One of a gripper's two jaws carries two steel fingers and swings on a fixed 3 mm pin, 4,000 a year. From that pin's axis, with z = 0 at the gears' lower face, the opposite jaw's gear of 20 teeth, module 0.5, has its centre at (0, -10) and fills z = 0 to 3.8; the fingers, 2.5 mm across and knurled over their top 7 mm, hang at (12.9, 0.9) and (21.1, 0.9) with their tops at z = 3.8. A steel link with a 2.7 mm eye, lying from z = -3.6 to -2.1, drives the jaw at (0, 6.5) with up to 33 N, which makes 0.2 N m, half of it passed on to the opposite jaw, and a roof at z = 4 closes the space above.

Gear, lever, finger sockets and crank pin can all leave one open-and-shut mould, so the jaw is a single piece of acetal, which runs dry on the steel pin. The gear matches its partner: 20 teeth, 3.8 mm high. Half the torque puts 20 N on a tooth, about 33 MPa at its root, roughly half of what acetal yields at. The crank pin is 2.5 mm across, and a 3.9 mm boss carries it down to z = -1.7. The link then pulls 1.15 mm from the root and bends it with 25 MPa; from z = 0 it would be about 61. Each finger sits in a 5.8 mm sleeve that reaches 8 mm below the gear, so 11.8 mm of its length is held. The 2.4 mm holes grip the knurl, and a 5 mm wide lever joins sleeves and gear.

The part in CadQuery (millimetres):

```python
"""Double jaw."""

import math
import cadquery as cq

LEAST_DRAFT = 0.6
MODULE = 0.5
BACKLASH = 0.08
ARM_REACH = 85
ARM_LOW = 123
JAW_TEETH = 20
GEAR_LOW, GEAR_TOP, LINK_LOW, CRANK_R, LINK_PIN = 129, 132.8, 125.4, 6.5, 2.5
JAW_U = 68
JAW_V = JAW_TEETH * MODULE / 2
VIAL_D = 11.6
FINGER_D = 2.5
CAP_D = 3
KNURL = 0.1
CAP_SQUEEZE, FINGER_ANGLES = 0.15, (55, 125)  # round the vial


def slot(a, b, w, height, draft):
    """A slot from centre a to centre b, extruded up from z = 0. It narrows by the draft on its way."""
    du, dv = b[0] - a[0], b[1] - a[1]
    return (
        cq.Workplane("XY")
        .center((a[0] + b[0]) / 2, (a[1] + b[1]) / 2)
        .slot2D(math.hypot(du, dv) + w, w, math.degrees(math.atan2(dv, du)))
        .extrude(height, taper=draft)
    )


def polar(r, angle, centre=(0, 0)):
    return centre[0] + r * math.cos(math.radians(angle)), centre[1] + r * math.sin(math.radians(angle))


def gear(teeth, height, backlash=BACKLASH, addendum=1, dedendum=1.25):
    """Involute teeth of 20 degrees; one stands on +x."""
    pitch, pressure = teeth * MODULE / 2, math.radians(20)
    base, tip, root = pitch * math.cos(pressure), pitch + addendum * MODULE, pitch - dedendum * MODULE

    def involute(a):
        return math.tan(a) - a

    def half(r):
        return math.degrees(
            (math.pi * MODULE / 2 - backlash) / (2 * pitch)
            + involute(pressure)
            - involute(math.acos(min(base / r, 1)))
        )

    outline = cq.Workplane("XY").moveTo(*polar(root, -half(root)))
    for k in range(teeth):
        middle = k * 360 / teeth
        rise, fall = (
            [polar(r, middle + side * half(r)) for r in (root, base, (base + tip) / 2, tip)]
            for side in (-1, 1)
        )
        if k:
            outline = outline.lineTo(*rise[0])
        outline = (
            outline.lineTo(*rise[1])
            .threePointArc(rise[2], rise[3])
            .lineTo(*fall[3])
            .threePointArc(fall[2], fall[1])
            .lineTo(*fall[0])
        )
    return outline.close().extrude(height)


# A gear about its pivot, and a lever out to the fingers.
tips = [
    polar((VIAL_D + CAP_D) / 2 - CAP_SQUEEZE, a, (ARM_REACH - JAW_U, -JAW_V))
    for a in FINGER_ANGLES
]
top, boss = GEAR_TOP - GEAR_LOW, ARM_LOW - 2 - GEAR_LOW

jaw = gear(JAW_TEETH, top).union(slot((0, 0), max(tips), 5, top, LEAST_DRAFT))
for end in (top, boss):
    jaw = jaw.union(
        cq.Workplane("XY").pushPoints(tips).circle(5.8 / 2).extrude(end, taper=LEAST_DRAFT)
    )

bores = cq.Workplane("XY", origin=(0, 0, boss))
jaw = jaw.cut(bores.circle(3.1 / 2).extrude(top - boss))
jaw = jaw.cut(bores.pushPoints(tips).circle((FINGER_D - KNURL) / 2).extrude(top - boss))

crank = cq.Workplane("XY", origin=(0, CRANK_R, 0))
result = (
    jaw.union(slot((0, 4), (0, CRANK_R), 4.2, top, LEAST_DRAFT))
    .union(crank.circle(3.9 / 2).extrude(-1.7))
    .union(crank.circle(LINK_PIN / 2).extrude(LINK_LOW - 0.6 - GEAR_LOW))
)
```
